A small toy robot has a right arm that a child swings round by hand and that stays where it is left. Distances are in mm outward from the robot's middle plane, along the shoulder's axis.

- The two body halves close round the arm's root. In the hollow body a 1.3 thick rib in front of the root and one behind it end in a 4.6 bore from 10.0 to 11.7 and a 6.4 pocket from 11.7 to 13.0. A 4.4 bore leads on through the wall to the outside of a collar that ends within 17. The wall leans: above the axis it backs the pocket at 13.0, but under the root it only starts at 13.5 to 13.8.
- An O-ring, 3 bore and 1 thick, sits in the 4.6 bore and supplies the friction.
- The torso flares to 19.0 out at 15 below the axis, and the base's ledge lies 20 below. The arm must pass both through a full turn.
- The box allows 32 out.
- It should look like a robot's arm with a gripping hand.
- Worst load: a 70 N pull in any direction.
- Indoor use; 200,000 a year.

Children bend arms, so this one is semi-rigid PVC, which gives before it breaks. It is injection moulded in one piece, elbow and claw included; only the shoulder moves.

The root is a 3.0 mm stub with a small bead that keeps the O-ring on during assembly. Next to it a flange 6.0 mm across and 1.1 mm thick overlaps the 4.4 mm bore by 0.8 mm and takes the pull. Wall and ribs back only about three fifths of its ring, so 70 N shears 0.6 × π × 4.2 × 1.1 = 8.7 mm² at 8.0 MPa. A straight pull is therefore to be tested in the real body; if the flange slips out, the body needs a seat all round at 13.0 mm.

The upper arm tapers from 4.2 to 3.5 mm at the elbow, where a 70 N pull straight outward gives 70/9.6 = 7.3 MPa; a pull on the claw bends the arm and is to be tested. The elbow sits 26.3 mm out and the forearm drops at a right angle, so the claw's inner side stays 21.6 mm out and passes the torso. The claw reaches 14.1 mm below the axis, clear of the ledge. Its outer side is at 29.5 mm, inside the box.

CAD program (OpenSCAD, mm):

```openscad
// Right arm.

$fn = 96;
eps = 0.01;

SIDES = [-1, 1];  // right, left
PLAY = 0.2;
ARM_SEAT_Y = 13.0;
ARM_FLANGE_D = 6.0;
ARM_FLANGE_T = 1.1;
ARM_STUB_D = 3.0;
ARM_STUB_L = 1.45;
ARM_STUB_Y = ARM_SEAT_Y - PLAY / 4 - ARM_FLANGE_T;
ARM_D = [4.2, 3.5];
FOREARM_D = [3.4, 2.9];
ELBOW_D = 5.0;
ELBOW_L = 5.0;
ELBOW_EYE_D = 3.0;
ELBOW_EYE_DEPTH = 0.9;
CLAW_R = 3.9;
CLAW_T = 1.8;
CLAW_W = 4.6;
CLAW_OPEN = 1.6;
CLAW_HOLE_X = 0.4;
CLAW_HOLE_R = CLAW_R - CLAW_T + 0.1;
CLAW_TIP_R = 0.45;
CLAW_CHAMFER = 0.2;
RIGHT_ELBOW_Y = 26.3;
RIGHT_FOREARM = 8.7;
RIGHT_FOREARM_ANGLE = -90;
RIGHT_CLAW_ANGLE = -104;

side = -1;
stub_y = ARM_SEAT_Y + 3.1;
elbow = [RIGHT_ELBOW_Y, 0];
eye = ELBOW_EYE_D / 2;
half = ELBOW_L / 2;

function toward(start, length, angle) = start + length * [cos(angle), sin(angle)];
function at(point) = [0, side * point[0], point[1]];

wrist = toward(elbow, RIGHT_FOREARM, RIGHT_FOREARM_ANGLE);

// A disc about the origin with both rims chamfered.
module claw_disc(r) {
    hull() {
        cylinder(r = r - CLAW_CHAMFER, h = CLAW_W, center = true);
        cylinder(r = r, h = CLAW_W - 2 * CLAW_CHAMFER, center = true);
    }
}

// The grip hole, flared at both ends.
module claw_hole() {
    h = CLAW_W / 2;
    r = CLAW_HOLE_R;
    flare = r + CLAW_CHAMFER + eps;
    rotate_extrude()
        polygon([
            [0, -h - eps], [flare, -h - eps], [r, -h + CLAW_CHAMFER],
            [r, h - CLAW_CHAMFER], [flare, h + eps], [0, h + eps]
        ]);
}

// Lies flat about its centre, wrist toward -X.
module claw() {
    // centres of the roundings at the finger tips
    x = CLAW_OPEN - CLAW_TIP_R;
    outer = [x, sqrt(pow(CLAW_R - CLAW_TIP_R, 2) - x * x)];
    inner = [x, sqrt(pow(CLAW_HOLE_R + CLAW_TIP_R, 2) - pow(x - CLAW_HOLE_X, 2))];
    beyond = 1.5 * outer;

    difference() {
        claw_disc(CLAW_R);
        translate([CLAW_HOLE_X, 0, 0]) claw_hole();
        // the mouth, open toward +X
        linear_extrude(height = CLAW_W + 2, center = true)
            polygon([
                [CLAW_HOLE_X, 0],
                [inner[0], -inner[1]], [outer[0], -outer[1]], [beyond[0], -beyond[1]],
                [2 * CLAW_R, -beyond[1]], [2 * CLAW_R, beyond[1]],
                beyond, outer, inner
            ]);
    }
    for (way = SIDES)
        hull()
            for (tip = [outer, inner])
                translate([tip[0], way * tip[1], 0]) claw_disc(CLAW_TIP_R);
}

// Stub, flange, shoulder and the tapered upper arm, turned about Z.
module upper_arm() {
    end = ARM_STUB_Y - ARM_STUB_L;
    seat = ARM_STUB_Y + ARM_FLANGE_T;
    stub = ARM_STUB_D / 2;
    flange = ARM_FLANGE_D / 2;
    shoulder = ARM_D[0] / 2;
    rotate_extrude()
        polygon([
            [0, end], [stub, end], [stub + 0.25, end + 0.25], [stub, end + 0.35],  // keeps the O-ring on
            [stub, ARM_STUB_Y], [flange, ARM_STUB_Y], [flange, seat], [shoulder, seat],
            [shoulder, stub_y], [ARM_D[1] / 2, RIGHT_ELBOW_Y], [0, RIGHT_ELBOW_Y]
        ]);
}

// The elbow barrel about Z, with a tapered eye in each end.
module barrel() {
    r = ELBOW_D / 2;
    bottom = half - ELBOW_EYE_DEPTH;
    rotate_extrude()
        difference() {
            intersection() {
                offset(r = 0.35) offset(delta = -0.35)
                    polygon([
                        [r - 0.05, -half], [r, 0], [r - 0.05, half],
                        [-r + 0.05, half], [-r, 0], [-r + 0.05, -half]
                    ]);
                translate([0, -ELBOW_L]) square([ELBOW_D, 2 * ELBOW_L]);
            }
            for (way = SIDES)
                scale([1, way])
                    polygon([
                        [-eps, bottom], [eye - 0.1, bottom], [eye, half],
                        [eye, half + eps], [-eps, half + eps]
                    ]);
        }
}

difference() {
    union() {
        rotate([-90 * side, 0, 0]) upper_arm();
        translate(at(elbow)) rotate([90 - RIGHT_FOREARM_ANGLE, 0, 0])
            cylinder(d1 = FOREARM_D[0], d2 = FOREARM_D[1], h = RIGHT_FOREARM);
        translate(at(elbow)) rotate([0, 90, 0]) barrel();
        translate(at(toward(wrist, CLAW_R - 0.8, RIGHT_CLAW_ANGLE)))
            rotate([90, 0, 90]) rotate([0, 0, 180 - RIGHT_CLAW_ANGLE]) claw();
    }
    // clear the arm out of the elbow eyes
    translate(at(elbow)) rotate([0, 90, 0])
        for (turn = [0, 1])
            mirror([0, 0, turn])
                translate([0, 0, half - ELBOW_EYE_DEPTH])
                    cylinder(d = 2 * eye - 0.3, h = ELBOW_EYE_DEPTH + eps);
}
```
